Along the rear of a welded cabinet, this rail joins the two rear posts and carries the back edge of a steel table. The posts are 38.1 mm square and their facing sides are 723.8 mm apart. The table is held by three M5 screws from above, at the rail's middle and 330 mm to each side, on the rail's centreline. Each passes through a flat shim ring, 12 mm across and 0.5 thick, that lies on the rail, so nothing may stand above the surface there. Take half the table's load, 500 N, at mid-span. The underside also takes the weld of a sheet panel. 200 a year, indoors.

I use S235 tube, 38.1 wide to match the posts and 50.8 high, sawn to 723.8 mm. Height is what counts here. 500 N at mid-span bends this tube by about 0.15 mm, taking its ends as free to tilt, and a 38.1 mm square tube with the same 2.1 mm wall would give nearly twice that. The moment is 500 x 723.8 / 4 = 90 N m, and at the middle hole, the weakest place, that makes about 20 MPa.

A 2.1 mm wall is too thin for an M5 thread, so the three holes are 7 mm for blind rivet nuts. They are countersunk 1.5 mm deep, which sinks the nuts' heads flush and lets the shims lie flat. The holes are drilled after welding, so that weld shrinkage doesn't shift them against the table.

CAD program (build123d, mm):

```python
"""Top rear rail."""

from build123d import *

RIVET_HOLE = {5: 7, 6: 9}
RIVET_SINK = 1.5
WIDTH = 800
TUBE, TUBE_H, TUBE_WALL, TUBE_R = 38.1, 50.8, 2.1, 3
OPEN_W = WIDTH - 2 * TUBE
TABLE_SCREW_X = (-330, 0, 330)
DOWN = (0, 0, -1)
CUT = Mode.SUBTRACT


def both(size):
    return (-size / 2, size / 2)


def taper(d0, d1, start, way, length, mode=Mode.ADD):
    with Locations(Plane(start, z_dir=way)):
        Cone(d0 / 2, d1 / 2, length, align=(Align.CENTER, Align.CENTER, Align.MIN), mode=mode)


def holes(points, way, d, depth):
    with Locations(*[Plane(p, z_dir=way) for p in points]):
        Cylinder(d / 2, depth, align=(Align.CENTER, Align.CENTER, Align.MIN), mode=CUT)


def lead_in(d, start, way, size=0.5):
    """The chamfer at the mouth of a bore."""
    taper(d + 2 * size, d, start, way, size, CUT)


def rivet_nut_holes(points, way, m, wall):
    holes(points, way, RIVET_HOLE[m], wall)
    for p in points:
        lead_in(RIVET_HOLE[m], p, way, RIVET_SINK)


def outline(points, plane=Plane.XY):
    """A closed sketch through (x, y) or (x, y, corner radius)."""
    with BuildSketch() as sketch:
        Polygon(*[p[:2] for p in points], align=None)
        for radius in sorted({p[2] for p in points if len(p) > 2}):
            fillet([sketch.vertices().sort_by_distance(p[:2])[0] for p in points if p[2:] == (radius,)], radius)
    return plane * sketch.sketch


def prism(points, plane, length, mode=Mode.ADD):
    extrude(outline(points, plane), amount=length, dir=plane.z_dir, mode=mode)


def oblong(x, y, radius):
    return [(x[0], y[0], radius), (x[1], y[0], radius), (x[1], y[1], radius), (x[0], y[1], radius)]


def frame_tube(length, height):
    """A tube along x, centred in x and y, with its underside on z = 0."""
    end = Plane.YZ.offset(-length / 2)
    prism(oblong(both(TUBE), (0, height), TUBE_R), end, length)
    prism(oblong(both(TUBE - 2 * TUBE_WALL), (TUBE_WALL, height - TUBE_WALL), TUBE_R - TUBE_WALL), end, length, CUT)


with BuildPart() as rail:
    frame_tube(OPEN_W, TUBE_H)
    rivet_nut_holes([(x, 0, TUBE_H) for x in TABLE_SCREW_X], DOWN, 5, TUBE_WALL)

result = rail.part
```
